Two lamp drivers hang below a cross beam of an underwater vehicle, beside its port wall. The datum lies on the beam's underside, in the middle of its width; x runs aft, y to starboard, z up.

- The beam is 20 mm wide and has M5 slot nuts at y = 16 and 32 mm.
- Each driver is 64 mm long, 80 mm high and 26 mm deep and weighs 0.24 kg. Its flat back has two M4 threads, 60 mm apart in height, and two glands 10 mm across and 32 mm apart. The leads are 5 mm and already have their ends fitted.
- The drivers face port and need water in front of their fins. The wall's inner face is at y = −33 mm.
- A 20 mm rail starts at x = 89 mm, between z = −26 and −46 mm.
- Loads double when a crane jerks. Fresh water; 5 a year.

Two drivers weigh 4.7 N, or 9.4 N with the jerk, so a sheet bracket is enough. I cut it by laser from 3 mm 5052-H32, which bends without cracking, and fold it once.

The flange is 30 mm wide and runs 42 mm to starboard under the beam, with two M5 holes. The web hangs at y = 0, so the drivers end at −26 mm and 7 mm of water stays before the wall. The drivers sit side by side at different heights. The aft one ends at x = 83 mm, 6 mm short of the rail.

Each gland has a 12 mm hole with an 8 mm slot down to the lower edge. A lead is laid in sideways through the slot, so its fitted end never has to pass a hole.

The drivers' weight acts about 30 mm from the nearer flange screw. That gives under 10 MPa there.

The model, in CadQuery:

```python
"""Driver plate."""

import cadquery as cq

SIDES = (-1, 1)
CLEARANCE = {2: 2.4, 3: 3.4, 4: 4.5, 5: 5.5, 6: 6.6, 10: 11}
PROFILE = 20
HALF = PROFILE / 2
MID_BEAM = (103, 258)
PAYLOAD_RAIL_Y = -232
SHEET_T = 3
DRIVERS = [(70, 152), (154, 196)]
DRIVER = (64, 80, 26)
DRIVER_SCREW, DRIVER_TAIL, DRIVER_FLANGE_Y, DRIVER_FLANGE_SCREW_Y = 30, 16, -190, (-216, -200)
DRIVER_HOLE_D, DRIVER_SLOT_W = 12, 8  # the leads are laid in through slots


def angle_section(leg, lip, thickness, width):
    """A sheet bent square with an inside radius of one thickness: the outer corner at the origin, the leg along +y, the lip along -z."""
    return (
        cq.Workplane("YZ")
        .polyline([(0, 0), (leg, 0), (leg, -thickness), (thickness, -thickness), (thickness, -lip), (0, -lip)])
        .close()
        .extrude(width / 2, both=True)
        .edges(cq.selectors.NearestToPointSelector((0, thickness, -thickness)))
        .fillet(thickness)
        .edges(cq.selectors.NearestToPointSelector((0, 0, 0)))
        .fillet(2 * thickness)
    )


DRIVER_PLATE_AT = (MID_BEAM[0], PAYLOAD_RAIL_Y, MID_BEAM[1] - HALF)
DRIVER_PLACES = [(x - DRIVER_PLATE_AT[0], z - DRIVER_PLATE_AT[2]) for x, z in DRIVERS]
DRIVER_FLANGE_W = 30


def driver_plate_web():
    (x1, z1), (x2, z2) = DRIVER_PLACES
    dx, dz, neck = DRIVER[0] / 2, DRIVER[1] / 2, DRIVER_FLANGE_W / 2
    screws = [(x, z + s * DRIVER_SCREW) for x, z in DRIVER_PLACES for s in SIDES]
    tails = [(x + s * DRIVER_TAIL, z) for x, z in DRIVER_PLACES for s in SIDES]
    web = (
        cq.Workplane("XZ")
        .polyline([(x1 - dx, z1 - dz), (x1 + dx, z1 - dz), (x2 - dx, z2 - dz), (x2 + dx, z2 - dz), (x2 + dx, z2 + dz), (neck, z2 + dz), (neck, -2 * SHEET_T),
                   (-neck, -2 * SHEET_T), (-neck, z2 + dz), (x1 - dx, z1 + dz)])
        .close()
        .extrude(-SHEET_T)
    )
    screw_holes = cq.Workplane("XZ").pushPoints(screws).circle(CLEARANCE[4] / 2).extrude(-SHEET_T)
    lead_holes = cq.Workplane("XZ").pushPoints(tails).circle(DRIVER_HOLE_D / 2).extrude(-SHEET_T)
    lead_slots = cq.Workplane("XZ").pushPoints([(x, z - dz / 2) for x, z in tails]).rect(DRIVER_SLOT_W, dz).extrude(-SHEET_T)
    return web.cut(screw_holes).cut(lead_holes).cut(lead_slots)


flange = angle_section(DRIVER_FLANGE_Y - DRIVER_PLATE_AT[1], 3 * SHEET_T, SHEET_T, DRIVER_FLANGE_W)
flange_holes = (
    cq.Workplane("XY")
    .pushPoints([(0, y - DRIVER_PLATE_AT[1]) for y in DRIVER_FLANGE_SCREW_Y])
    .circle(CLEARANCE[5] / 2)
    .extrude(-SHEET_T)
)
plate = flange.union(driver_plate_web()).cut(flange_holes)

result = plate
```
